Turning anticlockwise seen from above, this propeller lifts one corner of a 29 g toy quadcopter: about 7 g in hover at 21,000 rpm, where the motor gives 0.29 mN m, and about 12 g at full throttle. The motor's plain steel shaft is 0.8 mm in diameter and stands 4.4 mm out of the can, whose holder rises 1.1 mm round it; the next rotor's axis is 55.7 mm away, and a stowage lid comes down to 5.7 mm above the can. It will strike walls, furniture and fingers, and players must be able to change it by hand; we need 200,000 a year. The two motors that turn clockwise carry its mirror image, in the same blue.

Lift for little torque calls for a large disc. At 43 mm across, neighbouring discs keep 12.7 mm apart. It is moulded in PP, which bends in a strike where a stiffer plastic would snap.

The blade's angle falls from 29 degrees at the hub to 12 at the tip, because the tip moves faster through the same downward air. The chord is widest, 7 mm, at 14 mm radius. The section has 6 % camber, a round nose and a trailing edge of 0.2 mm. Between the edges it is up to 0.85 mm thick so that the mould fills to the tip; that costs some lift.

The hub, 3.9 mm across and high, starts 1.5 mm above the can, clear of the holder, and ends 0.3 mm under the lid. Its bore is 0.76 mm, a press fit on the shaft over 2.6 mm, with a flared mouth to find the shaft.

Without a mark, players could easily take this propeller for its mirror image, and on the wrong motor it would push down and tip the aircraft over. So each blade has a raised A on top at 10 mm radius, 2 mm high and about 0.2 mm proud; with one on both blades the propeller stays in balance. The mirror image's designer is asked for a B of the same size in its place, because a mirrored A still reads as an A; the instructions must show which corners take which.

CAD program (build123d, mm):

```python
"""Propeller CCW, about its shaft: z = 0 is the hub's underside, 1.5 mm above the motor's can.

MOTOR_TOP and HUB_Z are heights above the ground that the aircraft stands on.
"""

from functools import cache
from math import cos, radians, sin
from build123d import *

MOTOR_TOP = 25.1
SHAFT_D = 0.8
SHAFT_L = 4.4
HUB_D, HUB_H, HUB_Z, BLADE_Z = 3.9, 3.9, 26.6, 1.7
BLADE_EDGE, BLADE_CAMBER = 0.2, 0.06
BLADE_T = 0.85                     # between its fine edges a blade is thick enough to fill
AEROFOIL = [(-0.6, 0.82), (-0.2, 1.0), (0.3, 1.0), (0.7, 0.82), (0.93, 0.42)]   # place along the half chord, share of the thickness
BLADE = [(1.2, 2.7, 29), (3.0, 3.8, 28), (6.0, 5.6, 25), (10.0, 6.8, 20), (14.0, 7.0, 16), (18.0, 6.1, 13), (20.1, 4.6, 12), (21.1, 2.9, 12), (21.5, 1.2, 12)]   # radius, chord, twist
MARK_ON, MARK = BLADE[3], 0.2      # section that the letter stands on, and how far it stands proud
LETTER = [(-1.0, -1.0), (-0.6, -1.0), (-0.4, -0.5), (0.4, -0.5), (0.6, -1.0), (1.0, -1.0), (0.2, 1.0), (-0.2, 1.0)]   # an A; the mirror image needs a B
LETTER_EYE = [(-0.26, -0.15), (0.26, -0.15), (0.0, 0.5)]


def turned(*points):
    """A body of revolution about z through (radius, z); a pair of points in brackets is an arc through the first to the second."""
    with BuildPart() as part:
        with BuildSketch(Plane.XZ):
            with BuildLine():
                last = points[0]
                for p in (*points[1:], points[0]):
                    ThreePointArc(last, *p) if isinstance(p, list) else Line(last, p)
                    last = p[1] if isinstance(p, list) else p
            make_face()
        revolve(axis=Axis.Z)
    return part.part


def blade_plane(r, twist):
    """Where a blade's section lies: x along the chord toward the leading edge."""
    return Plane((r, 0, BLADE_Z), x_dir=(0, cos(radians(twist)), sin(radians(twist))), z_dir=(1, 0, 0))


def raised_letter():
    """The letter on top of a blade, from the middle of its thickness up; its sides are upright, so that it leaves the mould."""
    r, chord, twist = MARK_ON
    section = blade_plane(r, twist)
    with BuildSketch(Plane(section.origin + section.y_dir * (BLADE_CAMBER * chord), x_dir=section.z_dir, z_dir=section.y_dir)) as plan:
        Polygon(*LETTER, align=None)
        Polygon(*LETTER_EYE, align=None, mode=Mode.SUBTRACT)
    return Solid.extrude(plan.sketch.faces()[0], (0, 0, (BLADE_T / 2 + MARK) / cos(radians(twist))))


@cache
def make_propeller_ccw():
    with BuildPart() as blade:
        for r, chord, twist in BLADE:
            c, camber, thick = chord / 2, BLADE_CAMBER * chord, min(BLADE_T, 0.3 * chord)
            upper, lower = ([(-c, s * BLADE_EDGE / 2), *((u * c, camber * (1 - u**2) + s * share * thick / 2) for u, share in AEROFOIL)] for s in (1, -1))
            with BuildSketch(blade_plane(r, twist)):
                with BuildLine():
                    Spline(*upper, (c, 0), *lower[::-1])
                    Line(lower[0], upper[0])
                make_face()
        loft()
        add(raised_letter())
    with BuildPart() as part:
        r, bore = HUB_D / 2, MOTOR_TOP + SHAFT_L - HUB_Z
        add(turned((0, 0), (r, 0), (r, HUB_H - 1.3), [(r - 0.55, HUB_H - 0.35), (0.5, HUB_H)], (0, HUB_H)))
        with PolarLocations(0, 2):
            add(blade.part)
        # the trade's push fit on a 0.8 mm shaft
        add(turned((0, 0), (SHAFT_D / 2 + 0.25, 0), (SHAFT_D / 2 - 0.02, 0.3), (SHAFT_D / 2 - 0.02, bore), (0, bore)), mode=Mode.SUBTRACT)
    return part.part


result = make_propeller_ccw()
```
